- Encloses the spur gears on the side of a valve actuator and supports their axles' outer ends.
- Datum: the case's side face for depths, the output axis for x, the mounting face for heights.
- The case's joint face runs over x −71 to 83 and heights 6 to 78, with 18.5 mm clipped corners at the +x end. Spacer rings round the screws, 4.2 × 6 mm, hold the cover 0.75 off it and squeeze a 1 mm gasket to that.
- Case threads: M4 at (−65, 25), (−65, 59), (63, 11.5) and (63, 72.5).
- Gears up to 50.4 mm across turn about x −38.335, −7.885 and 22.565, all at height 42, out to depth 22.7.
- Axles at the last two: 4.94 mm, ending at depth 26, with up to 0.3 kN across each, shared with their inner ends.
- At −38.335 a 9 mm shaft ends at depth 29.8. A hex key must reach it from outside, past a 9 × 18 × 4 shaft seal and a push-in rubber cap with a 3 mm deep lip.
- IP67, outdoors. 3000 a year.

A shallow box with bosses, wanted 3000 times a year, suits die casting. A380 fills 3 mm walls, and paint protects them outdoors. The sides have 1.2° of draft outside and 1.5° inside.

The outline follows the case's face. The roof spans depths 25 to 28. The axles end at 26, so the bosses over them rise 2 mm outside it. Four columns, 7.8 mm at their tips, take the M4 screws through the full depth, so tightening doesn't bend the roof. The nearest column clears the gear beside it by about 2 mm.

Two inner bosses are faced at depth 23.1, just beyond the gears, and reamed to 4.97 mm for the axle ends. With both ends held, the axles aren't cantilevers.

The hand boss rises to depth 33. Its 18 mm bore is 7.5 mm deep: 4 mm for the seal and 3 for the cap's lip. An 11 mm hole behind it clears the shaft and leaves a ledge for the seal. The joint face is machined, so the gasket is squeezed evenly.

The part in build123d (millimetres):

```python
"""Gear cover. Its y counts from the output axis: the case's side face, where depths begin, is at y = 39. z is the height."""

import math
from build123d import *

STOCK = 0.5  # on the machined faces of die castings
HALF_W = 39
CASE_END = -71
CASE_BOTTOM = 6
TAIL_TIP = 83
TAIL_CLIP = 18.5
MID = 42
TAIL_TOP = 2 * MID - CASE_BOTTOM
GEAR_COVER_SCREWS = [(x, MID + s * z) for x, z in ((-65, 17), (63, 30.5)) for s in (1, -1)]
WORM_MODULE = 1.5
WORM_D = 19.5
WHEEL_TEETH = 38
LEAD_ANGLE = math.degrees(math.asin(WORM_MODULE / WORM_D))
WORM_LEAD = math.pi * WORM_MODULE / math.cos(math.radians(LEAD_ANGLE))
WHEEL_D = WHEEL_TEETH * WORM_LEAD / math.pi
MODULE = 0.7
PINION_TEETH = 17
GEAR_TEETH = 70
WORM_X = -(WHEEL_D + WORM_D) / 2
SECOND_X = WORM_X + MODULE * (PINION_TEETH + GEAR_TEETH) / 2
FIRST_X = SECOND_X + MODULE * (PINION_TEETH + GEAR_TEETH) / 2
AXLE_D = 5
AXLE_JOURNAL = AXLE_D - 0.06  # the presses close a gear's bush by up to 0.045, which leaves 0.045 to 0.07 of play
LEAD = 0.4
THIN_GASKET_GAP = 0.75
COVER_WALL = 3
GEAR_COVER_FROM, GEAR_COVER_TO, HAND_BOSS_TO = HALF_W + THIN_GASKET_GAP, 67, 72
SHAFT_SEAL = (9, 18, 4)
SHAFT_SEAL_Y = 64.5
AXLE_BOSS_Y = 62.1
CLEARANCE = {3: 3.4, 4: 4.5, 5: 5.5, 6: 6.6}
UP = (0, 0, 1)
PLUS_Y = (0, 1, 0)
MINUS_Y = (0, -1, 0)


def side(y):
    """Sketch plane with x and z; its normal is -y."""
    return Plane.XZ.offset(-y)


def outline(corners):
    """A sketch through corners (u, v) or (u, v, radius)."""
    with BuildSketch() as sketch:
        Polygon(*[c[:2] for c in corners], align=None)
        for u, v, radius in (c for c in corners if len(c) > 2 and c[2]):
            fillet(sketch.vertices().sort_by_distance((u, v, 0))[0], radius)
    return sketch.sketch


def prism(plane, sketch, depth, taper=0, edge=0):
    """The sketch extruded from the plane, with draft, and with its far edge rounded."""
    with BuildPart() as part:
        extrude(sketch, abs(depth), dir=UP)
        if taper:
            draft(part.faces().sort_by(Axis.Z)[1:-1], Plane.XY, taper)
        if edge:
            fillet(part.faces().sort_by(Axis.Z)[-1].edges(), edge)
    return plane.location * (part.part if depth > 0 else part.part.mirror(Plane.XY))


def turned(profile, at=(0, 0, 0), way=UP):
    """A solid of revolution through (diameter, height) or (diameter, height, radius)."""
    with BuildPart() as part:
        revolve(Plane.XZ * outline([(p[0] / 2, *p[1:]) for p in profile]), Axis.Z)
    return Plane(at, z_dir=way).location * part.part


def peg(at, way, d, length, taper=0, edge=0):
    """A round boss or core pin, d across at its tip and wider toward its root."""
    return turned([(0, 0), (d + 2 * length * math.tan(math.radians(taper)), 0), (d, length, edge), (0, length)], at, way)


def holes(places, way, *steps, lead=0, point=False):
    """A stepped hole at each place; steps are (diameter, depth), lead is the chamfer at its mouth, point a drill's."""
    first, last = steps[0], steps[-1]
    profile, depth = [(0, -1), (first[0] + 2 * lead, -1), *([(first[0] + 2 * lead, 0), (first[0], lead)] if lead else [])], None
    for d, to in steps:
        profile += [(d, to)] if depth is None else [(d, depth), (d, to)]
        depth = to
    profile.append((0, depth + point * last[0] / 2 * math.tan(math.radians(20))))
    hole = turned(profile)
    return [Plane(at, z_dir=way).location * hole for at in places]


def bores(*args, **words):
    """Cuts such holes in the piece that is being built."""
    add(holes(*args, **words), mode=Mode.SUBTRACT)


def tail_corners(inset=0, radius=2):
    """The eight-sided end round the motor, from below to above."""
    flat, tip, clip = TAIL_TIP - TAIL_CLIP - inset * math.tan(math.radians(22.5)), TAIL_TIP - inset, TAIL_CLIP + inset * math.tan(math.radians(22.5))
    return [(flat, CASE_BOTTOM + inset, radius), (tip, CASE_BOTTOM + clip, radius), (tip, TAIL_TOP - clip, radius), (flat, TAIL_TOP - inset, radius)]


def gear_cover_outline(inset=0, radius=5):
    x = CASE_END + 0.5 + inset
    return outline([(x, CASE_BOTTOM + inset, radius), *tail_corners(inset + 0.001, radius), (x, TAIL_TOP - inset, radius)])


def gear_cover_casting():
    foot, roof = GEAR_COVER_FROM - STOCK, GEAR_COVER_TO - COVER_WALL
    with BuildPart() as part:
        add(prism(side(foot), gear_cover_outline(), foot - GEAR_COVER_TO, 1.2, 1))
        add(prism(side(foot), gear_cover_outline(COVER_WALL + 0.2, 3), foot - roof, 1.5, 1.5), mode=Mode.SUBTRACT)
        add([peg((x, roof + 1, z), MINUS_Y, 7.8, roof + 1 - foot, 1) for x, z in GEAR_COVER_SCREWS])
        add([turned([(0, AXLE_BOSS_Y - STOCK), (10, AXLE_BOSS_Y - STOCK), (10.6, roof + 1), (12, roof + 1), (11, GEAR_COVER_TO + 2, 1), (0, GEAR_COVER_TO + 2)], (x, 0, MID), PLUS_Y) for x in (FIRST_X, SECOND_X)])
        add(turned([(0, AXLE_BOSS_Y), (22, AXLE_BOSS_Y, 0.8), (22.6, roof + 1), (26, roof + 1), (25, HAND_BOSS_TO, 0.8), (0, HAND_BOSS_TO)], (WORM_X, 0, MID), PLUS_Y))
    return part.part


AXLE_FACE_D, AXLE_SEATS = 11, ((AXLE_JOURNAL + 0.03, 3.6), (AXLE_D - 0.2, 4.2))
SEAL_SEATS = (SHAFT_SEAL[1], HAND_BOSS_TO - SHAFT_SEAL_Y), (11, 12)

with BuildPart() as part:
    add(gear_cover_casting())
    split(bisect_by=side(GEAR_COVER_FROM), keep=Keep.BOTTOM)
    bores([(x, GEAR_COVER_TO, z) for x, z in GEAR_COVER_SCREWS], MINUS_Y, (CLEARANCE[4], GEAR_COVER_TO - HALF_W))
    add([peg((x, AXLE_BOSS_Y, MID), MINUS_Y, AXLE_FACE_D, 1) for x in (FIRST_X, SECOND_X)], mode=Mode.SUBTRACT)
    bores([(x, AXLE_BOSS_Y, MID) for x in (FIRST_X, SECOND_X)], PLUS_Y, *AXLE_SEATS, lead=LEAD, point=True)
    bores([(WORM_X, HAND_BOSS_TO, MID)], MINUS_Y, *SEAL_SEATS, lead=LEAD)

result = part.part
```
